- Holds the clip of a slurry hose where the hose leaves a steel beam and bends over toward a moving head.
- Datum: the beam's top face, 6 mm mild steel, under the clip's screw.
- The hose is 18 mm outside. It comes up out of the beam 64 mm to one side and passes the lug level, its axis 48 mm above the beam.
- The P-clip is 12 mm wide and 3 mm thick at its eye. Its M5 screw sits 30 mm above the beam, and is driven from the hose's side only.
- Beyond the clip the hose flexes with a 250 mm stroke in every cycle. Allow for a hand that pulls on it with 100 N in any direction.
- One per machine, 60 a year.

A flat tongue is enough for this load. It is laser-cut from 6 mm S235, like the beam it is welded to, and painted with it.

It is 16 mm wide, 2 mm more than the clip on each side, and 38 mm high. The worst pull is across its thickness: 100 N at 48 mm gives 4.8 N·m at the weld, and a section of 16 x 6 mm then sees 50 MPa.

The M5 thread is cut straight into the plate, 30 mm up. Its 6 mm depth is more than the screw's diameter, so no nut has to be held behind it. The upper corners are rounded to 6 mm, since hands and hoses pass close by.

CAD program (build123d, mm):

```python
"""Hose lug. Origin: the screw of the slurry hose's clip. Y points up, and the beam's top face is y = -30."""

from build123d import *

CUT = Mode.SUBTRACT
GANTRY_T = 6
HOSE_LUG_W = 16
HOSE_LUG_H = 30


def outline(points, plane=Plane.XY):
    """A polygon; a third number rounds that corner."""
    with BuildSketch() as sketch:
        Polygon(*[p[:2] for p in points], align=None)
        for p in points:
            if len(p) > 2 and p[2]:
                fillet(sketch.vertices().sort_by_distance((p[0], p[1], 0))[0], p[2])
    return plane * sketch.sketch


def both_sides(half):
    """An outline from its half on +X."""
    return half + [(-p[0], *p[1:]) for p in half[::-1]]


def prism(points, start, end, plane=Plane.XY, mode=Mode.ADD):
    extrude(outline(points, plane.offset(start)), end - start, dir=plane.z_dir, mode=mode)


def rounds(d, start, end, places=((0, 0),), plane=Plane.XY, mode=Mode.ADD):
    with Locations(*[plane.location * Pos(*p, (start + end) / 2) for p in places]):
        Cylinder(d / 2, abs(end - start), mode=mode)


def holes(d, start, end, places=((0, 0),), plane=Plane.XY):
    rounds(d, start, end, places, plane, CUT)


half = HOSE_LUG_W / 2
with BuildPart() as part:
    prism(both_sides([(half, -HOSE_LUG_H), (half, half, half - 2)]), -GANTRY_T, 0)
    holes(5, -GANTRY_T, 0)

result = part.part
```
